A pool cleaner sucks dirt up through a mouth in its floor, and needs a flap that opens with the flow and falls shut when the pump stops. When the full cleaner is lifted out, water and sand press down on it with up to 1.2 kPa.

The mouth is 104 × 24 mm with a flat upper edge; take its centre as the datum. Behind it, at y 20 mm, three screws at x −44, 0 and 44 hold a clamp strip, 116 × 9 mm. The strip has 5.6 mm spigots round the screws, which leave 0.8 mm under it for the flap. The flap should open 60° upward. Pool water, 5 to 35 °C; 30,000 a year.

The flap must bend easily for the flow and yet bridge 24 mm under 1.2 kPa, which over the mouth is about 3 N. One thickness of sheet can't do both, so I mould it with ribs. Silicone stays soft in cold water and stands chlorine.

The sheet is 1 mm thick, so the strip squeezes it by a fifth. At 116 × 42 mm it overlaps the mouth all round. Nine ribs, 12 mm apart and 4 mm high, cross the short way on the upper face, clear of the seat. In front they reach past the mouth's edge and rest on it through the sheet. At the back they stop at y 11, just short of the edge, and the strip begins at 15.5. The 4.5 mm of plain sheet between them is the hinge, and the only place where the flap bends. Three 5.8 mm holes fit over the spigots.

The part in build123d (millimetres):

```python
"""Inlet flap."""

from functools import cache
from build123d import *

CUT = Mode.SUBTRACT
SIDES = (-1, 1)
MOUTH = (52, 12)
FLAP = (58, -17, 25)
FLAP_T = 1
STRIP_Y = 20
STRIP_SCREWS = (-44, 0, 44)
SPIGOT = 5.6
FLAP_RIBS, FLAP_RIB_PITCH, FLAP_RIB_H = 9, 12, 4  # of the inlet flap


def outline(runs, place):
    """A closed outline from runs: a single point is a corner, a list of points a smooth curve. place puts each in space."""
    runs = [[Vector(place(*p)) for p in (run if isinstance(run, list) else [run])] for run in runs]
    edges = []
    for run, after in zip(runs, runs[1:] + runs[:1]):
        if len(run) > 1:
            edges.append(Edge.make_spline(run))
        if (run[-1] - after[0]).length > 1e-6:
            edges.append(Edge.make_line(run[-1], after[0]))
    return Wire(edges)


def fin(runs, x, thickness):
    """A plate with this (y, z) outline about x; thickness(y, z) gives it its draft."""
    return Solid.make_loft([outline(runs, lambda y, z: (x + s * thickness(y, z) / 2, y, z)) for s in SIDES], True)


@cache
def make_flap():
    # the plain sheet, with holes for the strip's spigots
    with BuildPart() as flap:
        with BuildSketch():
            with Locations((0, (FLAP[1] + FLAP[2]) / 2)):
                RectangleRounded(2 * FLAP[0], FLAP[2] - FLAP[1], 3)
            with Locations([(x, STRIP_Y) for x in STRIP_SCREWS]):
                Circle(SPIGOT / 2 + 0.1, mode=CUT)
        extrude(amount=FLAP_T)
    return flap.part


@cache
def make_inlet_flap():
    # its ribs bridge the mouth under the water of a lifted robot, and it bends only at its root
    first, last = FLAP[1] + 2, MOUTH[1] - 1
    with BuildPart() as flap:
        add(make_flap())
        with GridLocations(FLAP_RIB_PITCH, 0, FLAP_RIBS, 1):
            add(fin([(first, 0.5), (last, 0.5), (last - 3, FLAP_T + FLAP_RIB_H), (first + 4, FLAP_T + FLAP_RIB_H)], 0, lambda _, z: 2.1 - z * 0.04))
    return flap.part


result = make_inlet_flap()
```
